A robot's drive wheel and front castor share a welded rocker. This piece holds the castor and joins the rocker's pivot tube to its upright web.

Datum: x outward from the robot's middle, y rearward from the axle, z from the floor.
- Pivot tube: 36 mm outside, axis along x at y = -150, z = 70.
- Web: inner face at x = 470.
- Castor: top at z = 88, centre (415, -450), M8 screws on an 84 mm square; its wheels trail 20 mm.
- Castor load: 1.4 kN laden, with knocks of twice that.
- A fixed rib comes down on it at y = -341 to -335 and ends its swing.
- The wheel motor fills the space behind y = -40.
- The rocker enters through a well from x = 345 to 485, ending at y = -520.
- Right and left rockers are mirror images; 600 a year.

The tube's top and the castor's top both lie at z = 88, so one flat plate rests on both. It is 10 mm S355, laser-cut, welded to tube and web, then tapped and coated.

The castor's centre hangs 55 mm inside the web, and in a turn its wheels can trail 20 mm further in. A knock of 2.8 kN at 75 mm bends the plate with 210 N m, and over the castor's 104 mm length 10 mm steel sees about 121 MPa, a third of its yield strength. The thickness also gives the M8 screws 10 mm of thread.

In plan it runs from x = 350 to 470 and forward to y = -502, inside the well. At the rear it slants from the tube to the web and ends at y = -55, which is 15 mm short of the motor.

A window of 72 x 125 mm saves about 0.7 kg. It ends at y = -319, so the rib lands on whole plate. The holes go right through, and the piece turned over serves the other side.

CAD program (build123d, mm):

```python
"""Rocker plate, right side. z = 0 is its underside, 88 mm above the floor."""

from build123d import *

SIDES = (1, -1)  # right, left
RIB_Y = 335
BRIDGE_X = 470
ROCKER_Y = -150
ROCKER_X = 350
ROCKER_ENDS = (-502, -55)
ROCKER_TUBE_D = 36
CASTOR_HOLES = 84
CASTOR_SEAT_T = 10
FRONT_CASTOR = (415, -450)


def grid(dx, dy, x=0, y=0):
    return [(x + a * dx / 2, y + b * dy / 2) for a in SIDES for b in SIDES]


def outline(points, mode=Mode.ADD):
    """A polygon in the open sketch, always counter-clockwise."""
    area = sum(a[0] * b[1] - b[0] * a[1] for a, b in zip(points, [*points[1:], points[0]]))
    Polygon(*(points if area > 0 else points[::-1]), align=None, mode=mode)


def rect(x0, x1, y0, y1, r=0, mode=Mode.ADD):
    with Locations(((x0 + x1) / 2, (y0 + y1) / 2)):
        if r:
            RectangleRounded(abs(x1 - x0), abs(y1 - y0), r, mode=mode)
        else:
            Rectangle(abs(x1 - x0), abs(y1 - y0), mode=mode)


def holes(points, d):
    with Locations(*points):
        Circle(d / 2, mode=Mode.SUBTRACT)


(front, back), tail = ROCKER_ENDS, ROCKER_Y + ROCKER_TUBE_D / 2
with BuildPart() as plate:
    with BuildSketch():
        outline([(BRIDGE_X, front), (BRIDGE_X, back), (BRIDGE_X - 20, back), (ROCKER_X, tail), (ROCKER_X, front)])
        holes(grid(CASTOR_HOLES, CASTOR_HOLES, *FRONT_CASTOR), 8)
        rect(ROCKER_X + 22, BRIDGE_X - 26, 16 - RIB_Y, ROCKER_Y - 44, 20, Mode.SUBTRACT)
    extrude(amount=CASTOR_SEAT_T)

result = plate.part
```
